This nut sets where a pipette's plunger meets its first stop, so that a service desk can shift the delivered volume by at least 1 µL either way. One millimetre is 2.5 µL. Levels are in mm above the nut's lower stop face in its middle setting.
- Stop sleeve: a spring holds its Ø15.6 flange up against that face with 12 N, for years. Each blow-out lifts this load off.
- Handle (PP): internal thread M17 × 0.75 up to level 6, then a plain bore of Ø17.2, which is Ø17.24 at 8.5.
- Friction ring: a bought O-ring, 15.5 × 1 mm, works in the plain bore at level 8.5 and keeps the nut from turning.
- Plunger stem: Ø10, slides through and is guided here.
- Service turns the nut from above with a key that reaches round the stem. The handle's top is at about 11.7.
- Temperature 4 to 40 °C; 50,000 pieces a year.

The spring never stops pushing on this thread, so I chose glass-filled PBT, which creeps little and takes up hardly any water. The thread is moulded, which the 0.75 mm pitch allows. One turn shifts the volume by 0.75 × 2.5 = 1.9 µL, so the 1 µL asked for takes about half a turn.

The thread is 7 mm long, and 6 mm of it lies in the handle's thread at the middle setting. A full turn up still leaves 5.25 mm.

Above the thread the body drops to Ø16.8 to clear the plain bore. A groove of Ø15.6 there leaves the O-ring a gap of 0.82 mm, a squeeze of 18%. That friction holds the setting when blow-out takes the spring's load away.

The bore is Ø10.2 at its upper end and widens slightly downward for release, so the stem has 0.1 mm a side where it is guided. Four Ø1.2 holes, 2.5 mm deep, take the pins of the key and leave the middle free for the stem.

The part in OpenSCAD (millimetres):

```openscad
// Calibration nut.

$fn = 96;

DRAFT = 0.009;  // half a degree a side
PLAY = 0.1;
CAL_D = 17;
CAL_L = 10;
CAL_THREAD_L = 7;
CAL_BORE = 17.2;
FRICTION_CORD = 1;
FRICTION_Z = 8.5;
STEM_D = 10;
eps = 0.01;

bore = STEM_D / 2 + PLAY;
r = CAL_D / 2;
groove = CAL_BORE / 2 - 0.8 * FRICTION_CORD;  // the friction ring is squeezed by a fifth
low = FRICTION_Z - 0.65;
high = FRICTION_Z + 0.65;

module nut() {
    difference() {
        rotate_extrude()
            polygon([
                [bore + DRAFT * CAL_L, 0], [r - 0.5, 0], [r, 0.5],
                [r, CAL_THREAD_L], [r - PLAY, CAL_THREAD_L], [r - PLAY, low],
                [groove, low], [groove, high], [r - PLAY, high],
                [r - PLAY, CAL_L], [bore, CAL_L]
            ]);

        // holes for the pin key
        for (a = [45 : 90 : 315])
            rotate([0, 0, a])
                translate([6.4, 0, CAL_L - 2.5])
                    cylinder(r = 0.6, h = 2.5 + eps);
    }
}

nut();
```
